This is the drive-side half of a robot's 300 mm thigh. A second half closes on it, with two push-pull links between them. Datum: the seam, z = 0, on the hip axis; the drive is at negative z, the knee at x = 300.

Hip: the drive's 80.02 journal ends at z = -23. An 80 mm ring, 5 thick, lies on it, over eight M4 threads on a 72 circle, first at 22.5°. A bearing's inner ring, 80 bore and 86 outside, needs a stop at -27. Round it a fixed sleeve, 110 across, ends at -26. A 62 mm crank reaches through to the drive from the seam.

Knee: flanged bush, 23 outside, 11.5 long, flange 30 x 1.5 with its face at -10.

Links: they reach z = -9.5. Their eyes sweep a radius of 51.5 round both axes, their bars 24 either side of the centreline.

Seam: four 4 mm dowels at x = 100 and 188, y = ±28, and thirteen M2.5 screws. Five come from the other half into threads here, 54.5 from the hip axis at 45, 135, 180, 225 and 315°. Eight go in from this half: four at x = 160 and 215, y = ±28, and four 54.5 from the knee axis, at 45° and every 90° on. At x = 100 and 188 a link guide, 11.6 x 60.6 x 2, lies half in each half, and a slide strip, 8 x 46 x 0.75, is glued to the floor of the room.

Outside: M3 threads for cable clips on the centreline, at x = 100, 188 and 258. Only the front legs carry the clips.

Loads: 214 N m about the hip axis, when the 107 N m of the hip's own drive, which turns this drive's housing, and the 107 N m reaction of this drive's crank add up; 7.6 kN between hip and knee, shared with the other half. Make 8 a year, for a damp rink.

The links set the inside: a room 10.5 deep, with 55 radius at both ends, inside 116 mm bosses with 3 mm walls. Eight halves a year justify no forging die, so it is milled from 7075 plate in two set-ups, then anodised against the damp.

The bar is 64 wide and 20 deep. Pockets leave a 2.5 mm skin between 8 mm ribs. Four 4 mm dowels at the ribs carry link force across the seam.

At the hip an 80.06 bore slips over the journal and the ring. A 5 mm web behind it takes eight countersunk M4 screws, each loaded with 214 / 0.036 / 8 = 743 N. Should their grip slip, that is 85 MPa of shear on a thread's 8.78 mm², which the steel bears easily. Its 63.5 hole passes the crank. An 85 mm nose reaches z = -27 and touches only the bearing's inner ring; the boss round it stops at -24, 2 mm short of the sleeve.

At the knee the outer face steps in to -15, and a conical boss to -23 supports the bush over its whole length. The wall there is only 4.5 mm, and the 7 mm core hole of the clip thread at x = 258 would come out in the links' room and let the damp in on a leg without clips. So a 12 mm pad stands 5 mm proud under that clip, level with the bar's face at -20. It leaves 2.5 mm under the hole, and all three clips lie at one height.

CAD program (CadQuery, mm):

```python
"""Short thigh back."""

import math
import cadquery as cq

PITCH = {2.5: 0.45, 3: 0.5}
CLEAR = {2.5: 2.9, 4: 4.5}
CAP_HEAD = {2.5: 4.5}
SUNK_HEAD = {4: 8.96}
SLIP, GRIP = 0.04, 0.02  # a spigot is this much under its bore; a pressed bearing is this much tight
KNEE_BUSH = (20, 23, 11.5)
BUSH_FLANGE = (30, 1.5)
PIN_D = 4  # locating dowels
EDGE_BREAK = 0.3  # cut edges that a hand meets are broken so much, or tumbled
FLANGE_D = 110
OUTPUT_Z = 8
NECK_D, CLAMP_T, CLAMP_PCD, OUTPUT_D = 80, 5, 72, 56
LENGTH = 300
BOSS_D, THIGH_W, THIGH_BLEND, THIGH_WALL, THIGH_EDGE, SKIN = 116, 64, 30, 3, 3, 2.5
MOUTH_BREAK = 0.6  # the chamfer of a counterbore that dips into the thigh's round edge
BACK_Z = -20
KNEE_BACK_Z = -15
STEP_D = 124
AXLE_BOSS_Z = -23
RIM_SCREW_R = 54.5
RIM_Y = 28
DRIVE_Z = -15
HIP_FLOOR_Z = -13
ROOM_Z = 10.5
SEAT_Z = 10
THROW = 14
EYE_D = 75
GUIDE = (12, 61, 2)
RIBS, BAR_SCREWS = (100, 188), (160, 215)
CLIPS = ((100, BACK_Z), (188, BACK_Z), (258, BACK_Z))
CLIP_PAD_D = 12  # the last clip's pad, on the thin wall near the knee
HIP_BOSS_Z, BAR_SCREW_Z = -24, -15
UNIT_Z = DRIVE_Z - OUTPUT_Z
NECK_SEAT_D = 80 + GRIP + SLIP  # a short thigh slips onto the journal of the sleeve's bearing


def polar(r, angle):
    return r * math.cos(math.radians(angle)), r * math.sin(math.radians(angle))


def ring(pcd, count, first=0):
    return [polar(pcd / 2, first + k * 360 / count) for k in range(count)]


def drill(body, z, points, d, depth):
    """Holes from a face at z, upwards, or downwards if depth is negative."""
    return body.cut(cq.Workplane(origin=(0, 0, z)).pushPoints(points).circle(d / 2).extrude(depth))


def flare(body, z, points, d, end_d, depth):
    """Conical mouths, d wide at z and end_d wide at their depth."""
    cone = cq.Solid.makeCone(d / 2, end_d / 2, abs(depth), cq.Vector(0, 0, 0), cq.Vector(0, 0, math.copysign(1, depth)))
    return body.cut(cq.Workplane(origin=(0, 0, z)).pushPoints(points).eachpoint(lambda loc: cone.moved(loc), True))


def tap(body, z, points, m, depth):
    """A blind thread, over a core hole two pitches deeper."""
    body = drill(body, z, points, m, depth)
    return drill(body, z, points, m - PITCH[m], depth + math.copysign(2 * PITCH[m], depth))


def seat(body, z, points, d, depth, lead=0.4):
    """A bore with its lead-in."""
    body = drill(body, z, points, d, depth)
    return flare(body, z, points, d + 2 * lead, d, math.copysign(lead, depth))


def head_seats(body, z, points, depth, sunk, mouth):
    """Counterbores for the seam's screws, with their mouths chamfered."""
    body = drill(body, z, points, CLEAR[2.5], depth)
    return seat(body, z, points, CAP_HEAD[2.5] + 0.5, sunk, mouth)


def bone(length, end_d, width, blend):
    """Two round ends and a bar, with blends between them."""
    r, y = end_d / 2, width / 2
    x = math.sqrt((r + blend) ** 2 - (y + blend) ** 2)
    tx, ty = x * r / (r + blend), (y + blend) * r / (r + blend)
    return (
        cq.Workplane()
        .moveTo(x, y)
        .lineTo(length - x, y)
        .tangentArcPoint((length - tx, ty), relative=False)
        .threePointArc((length + r, 0), (length - tx, -ty))
        .tangentArcPoint((length - x, -y), relative=False)
        .lineTo(x, -y)
        .tangentArcPoint((tx, -ty), relative=False)
        .threePointArc((-r, 0), (tx, ty))
        .tangentArcPoint((x, y), relative=False)
        .close()
    )


# The screws at the hip, along the bar and at the knee
hip = [polar(RIM_SCREW_R, a) for a in (45, 135, 180, 225, 315)]
bar = [(x, y) for x in BAR_SCREWS for y in (-RIM_Y, RIM_Y)]
knee = [(LENGTH + x, y) for x, y in ring(2 * RIM_SCREW_R, 4, 45)]
# Dowels line the halves' bearings up, and carry the links' force across the seam
seam_pins = [(x, way * RIM_Y) for x in RIBS for way in (-1, 1)]

# The outline with its round edge
part = bone(LENGTH, BOSS_D, THIGH_W, THIGH_BLEND).extrude(BACK_Z).faces("<Z").edges().fillet(THIGH_EDGE)

# The room for the links, around the posts of the screws and dowels
bar_posts = [cq.Location((x, y, 0), (0, 0, 1), math.copysign(90, y)) for x, y in bar + seam_pins]
end_posts = [cq.Location((x, y, 0), (0, 0, 1), math.degrees(math.atan2(y, x))) for x, y in hip]
end_posts += [cq.Location((x, y, 0), (0, 0, 1), math.degrees(math.atan2(y, x - LENGTH))) for x, y in knee]
posts = hip + bar + knee + seam_pins
room = (
    cq.Sketch()
    .face(bone(LENGTH, BOSS_D - 2 * THIGH_WALL, THIGH_W - 2 * THIGH_WALL, THIGH_BLEND + THIGH_WALL).val())
    .push(bar_posts)
    .circle(3.5, mode="s")
    .reset()
    .push(end_posts)
    .circle(RIM_SCREW_R - THROW - EYE_D / 2 - 0.5, mode="s")
    .reset()
    .vertices()
    .filter(lambda v: min(math.hypot(v.X - x, v.Y - y) for x, y in posts) < 4)
    .fillet(3.2)
    .reset()
)
part = part.cut(cq.Workplane().placeSketch(room).extrude(-ROOM_Z))

# Ribbed pockets in the bar, and seats for guides and dowels
ribs = sorted({62, *RIBS, LENGTH - 62})
for a, b in zip(ribs, ribs[1:]):
    part = part.cut(cq.Workplane(origin=((a + b) / 2, 0, 0)).rect(b - a - 8, 48).extrude(BACK_Z + SKIN).edges("|Z").fillet(6.5))
for x in RIBS:
    part = part.cut(cq.Workplane(origin=(x, 0, 0)).rect(*GUIDE[:2]).extrude(-GUIDE[2] / 2).edges("|Z").fillet(3.2))
part = drill(part, 0, seam_pins, PIN_D, -8.5)
part = drill(part, 0, seam_pins, PIN_D - 0.2, -9.1)

part = drill(part, KNEE_BACK_Z, [(LENGTH, 0)], STEP_D, BACK_Z - KNEE_BACK_Z)

# The hip
nose = HIP_BOSS_Z - 3  # it bears on the sleeve's bearing
corners = [(NECK_D, BACK_Z), (FLANGE_D - 2, BACK_Z), (FLANGE_D - 2, HIP_BOSS_Z), (NECK_D + 5, HIP_BOSS_Z), (NECK_D + 5, nose), (NECK_D, nose)]
part = part.union(cq.Workplane("XZ").polyline([(d / 2, z) for d, z in corners]).close().revolve(360, (0, 0, 0), (0, 1, 0)))
part = seat(part, nose, [(0, 0)], NECK_SEAT_D, UNIT_Z + CLAMP_T - nose)
part = drill(part, 0, [(0, 0)], 2 * RIM_SCREW_R - 8, HIP_FLOOR_Z)
part = drill(part, 0, [(0, 0)], OUTPUT_D + 7.5, BACK_Z)
thigh_holes = ring(CLAMP_PCD, 8, 22.5)
part = drill(part, HIP_FLOOR_Z, thigh_holes, CLEAR[4], -5)
part = flare(part, HIP_FLOOR_Z, thigh_holes, SUNK_HEAD[4], 0, -SUNK_HEAD[4] / 2)
part = tap(part, 0, hip, 2.5, -7)

# The clips
part = part.union(  # keeps the last clip's thread blind
    cq.Workplane(origin=(CLIPS[-1][0], 0, KNEE_BACK_Z)).circle(CLIP_PAD_D / 2).extrude(BACK_Z - KNEE_BACK_Z)
)
part = tap(part, BACK_Z, [(x, 0) for x, _ in CLIPS], 3, 6)

# The knee
boss_h = KNEE_BACK_Z - AXLE_BOSS_Z
part = part.union(cq.Workplane(obj=cq.Solid.makeCone(15, 15 + boss_h, boss_h, cq.Vector(LENGTH, 0, AXLE_BOSS_Z), cq.Vector(0, 0, 1))))
part = drill(part, 0, [(LENGTH, 0)], BUSH_FLANGE[0] + 1, -SEAT_Z - BUSH_FLANGE[1])
part = seat(part, -SEAT_Z - BUSH_FLANGE[1], [(LENGTH, 0)], KNEE_BUSH[1], AXLE_BOSS_Z)
part = seat(part, AXLE_BOSS_Z, [(LENGTH, 0)], KNEE_BUSH[1], EDGE_BREAK, EDGE_BREAK)

part = head_seats(part, BACK_Z, bar, -BACK_Z, BAR_SCREW_Z - BACK_Z, MOUTH_BREAK)
part = head_seats(part, KNEE_BACK_Z, knee, -KNEE_BACK_Z, 3, EDGE_BREAK)

result = part
```
